A toy dinosaur's lower jaw needs its hidden lever. Origin: jaw pivot, x forward, z up, y from the toy's mid-plane.

- Pivot: 5.4 mm stub from a shoulder at y 1.7 to 8.4, closed by a 7 mm washer
- Opener: fixed steel plate, y 0.7 to 1.5, free at its front. With the mouth shut its edge passes (-7.3, -13.5), rising forward at 30°. As the head dips, it must open the jaw. It must never end up beside its follower, even when a child pulls the mouth open. Behind it, a face at y 0.4.
- Closing spring: 5.6 mm across, pressing down at (-7.7, -2.1), y 3.4, with 3.5 to 5.4 N
- Jaw: ABS, slot 4.3 mm wide round y 3.9, over 1.2 mm ribs topped at (32.5, -11) and (49, -5.6); rim at z -1.5
- Stop at 30°: throat rib at (13.1, -13.4) to (14.8, -14.4)

300,000 a year.

The lever has to bond to an ABS jaw and take a child's pull. PC-ABS does both: it is tougher than ABS, and solvent cement still joins it. I mould it in one piece.

The plate is 2.6 mm thick, from y 1.8, which clears the steel opener by 0.3 mm. A second layer of 1.6 mm thickens the arm to 4.2 mm and fills the jaw's slot. Notches in the keel ride on the two ribs, so the jaw's place does not depend on the cement.

A crank of 14.5 mm carries a 3 mm pin that reaches over the opener's edge. The load there is small: 5.4 N x 7.7 mm / 14 mm = 3 N. Ahead of the crank a fan of 16 mm radius lies beside the opener at every angle, so the plate cannot spring out from under the pin.

Behind the pivot a flat seat with a small tongue holds the spring. The arm's straight lower edge meets the throat's rib at 30°. A 9 mm hub lengthens the bearing to 6.4 mm.

The part in CadQuery (millimetres):

```python
"""Jaw lever, drawn in the toy's coordinates: the jaw pivot, the brief's origin, lies at x 97, z 125. The jaw spring presses on its tail and shuts the mouth with 25 mN m: 0.35 N at the front teeth, 0.65 N at the rear ones."""

import math
import cadquery as cq


def polar(centre, radius, angle):
    return centre[0] + radius * math.cos(math.radians(angle)), centre[1] + radius * math.sin(math.radians(angle))


def bearing(a, b):
    return math.degrees(math.atan2(b[1] - a[1], b[0] - a[0]))


RIB = 1.2
PLAY = 0.2  # running fits
JAW = (97, 125)
JAW_RIBS = [(129.5, 114), (146, 119.4)]
JAW_RIB_TOP = 123.5
NECK_LEVER_Y = (-2.4, 0.4)
JAW_LEVER_Y = (1.8, 4.4)
JAW_PIVOT_END = 8.4
LEVER_PAD = 1.6
JAW_HEEL = 120
JAW_CRANK, JAW_PIN_D, JAW_PIVOT_D, JAW_HUB = polar(JAW, 14.5, 236), 3, 5.4, 9
JAW_FAN_R, JAW_FAN = 16, 54  # a fan ahead of the crank lies beside the steel opener however far the jaw is open, and keeps it under the pin
JAW_SPRING = polar(JAW, 8, 195)


def layer(y):
    """The sketch plane of the side view at y; a negative amount extrudes toward +y."""
    return cq.Workplane("XZ", origin=(0, y, 0))


def cross(place, root, tip, d, draft):
    """A round, drafted boss or core pin along +y, d across at its tip."""
    length = tip - root
    root_r = d / 2 + length * math.tan(math.radians(draft))
    return cq.Workplane(obj=cq.Solid.makeCone(root_r, d / 2, length, cq.Vector(place[0], root, place[1]), cq.Vector(0, 1, 0)))


((x0, floor0), (x1, floor1)), top, (x, seat) = JAW_RIBS, JAW_RIB_TOP - 0.1, JAW_SPRING
thickness = JAW_LEVER_Y[0] - JAW_LEVER_Y[1]
mid_y = sum(JAW_LEVER_Y) / 2

arm = (
    layer(JAW_LEVER_Y[0])
    .polyline([(JAW[0], 121), (103, JAW_HEEL), (121.5, JAW_HEEL), (x0 - 2.5, floor0 - 1.6), (x0 + 2, floor0 - 1.6), (x1 - 2, floor1 - 1.4), (x1 + 2.4, floor1 - 1.4), (x1 + 2.4, top),
               (133, top), (129, 126.2), (124, 130.6), (116, 132), (JAW[0], 129)])
    .close()
    .extrude(thickness)
    .edges("|Y")
    .edges(cq.selectors.NearestToPointSelector((121.5, mid_y, JAW_HEEL)) + cq.selectors.NearestToPointSelector((133, mid_y, top)))
    .fillet(3)
)
# the keel's notches ride on the jaw's ribs
notches = layer(JAW_LEVER_Y[0]).pushPoints([(rx, rz - 1.5) for rx, rz in JAW_RIBS]).rect(RIB + 0.2, 3).extrude(thickness)
arm = arm.cut(notches)

# the arm is thicker than the crank
pad = arm.faces(">Y").wires().toPending().offset2D(-0.2).extrude(-LEVER_PAD, combine=False)

# crank and fan, and the spring's seat and tongue
crank_angle = bearing(JAW, JAW_CRANK)
crank = (
    layer(JAW_LEVER_Y[0])
    .pushPoints([((JAW[0] + JAW_CRANK[0]) / 2, (JAW[1] + JAW_CRANK[1]) / 2)])
    .slot2D(math.dist(JAW, JAW_CRANK) + JAW_PIN_D + 2.4, JAW_PIN_D + 2.4, crank_angle)
    .extrude(thickness)
)
spring_seat = (
    layer(JAW_LEVER_Y[0])
    .polyline([(JAW[0], seat), (x + 1.5, seat), (x - 0.3, seat + 2.4), (x - 1.1, seat + 2.4), (x - 1.5, seat), (x - 3.2, seat), (x - 3.2, seat - 2), JAW_CRANK])
    .close()
    .extrude(thickness)
)
hub = layer(JAW_LEVER_Y[0]).pushPoints([JAW]).circle(JAW_HUB / 2 + 0.2).extrude(thickness)
fan = (
    layer(JAW_LEVER_Y[0])
    .moveTo(*JAW)
    .lineTo(*polar(JAW, JAW_FAN_R, crank_angle))
    .threePointArc(polar(JAW, JAW_FAN_R, crank_angle + JAW_FAN / 2), polar(JAW, JAW_FAN_R, crank_angle + JAW_FAN))
    .close()
    .extrude(thickness)
    .edges("|Y")
    .edges(">X")
    .fillet(1)
)

pivot = cross(JAW, JAW_LEVER_Y[1], JAW_PIVOT_END - PLAY, JAW_HUB, 0.5)
pin = layer(JAW_LEVER_Y[0]).pushPoints([JAW_CRANK]).circle(JAW_PIN_D / 2).extrude(JAW_LEVER_Y[0] - NECK_LEVER_Y[1] - 0.15)

lever = (
    crank.union(spring_seat)
    .union(hub)
    .union(fan)
    .union(arm)
    .union(pad)
    .union(pivot)
    .union(pin)
    .cut(cross(JAW, 1, 9, JAW_PIVOT_D + 0.15, 0.5))
)

result = lever
```
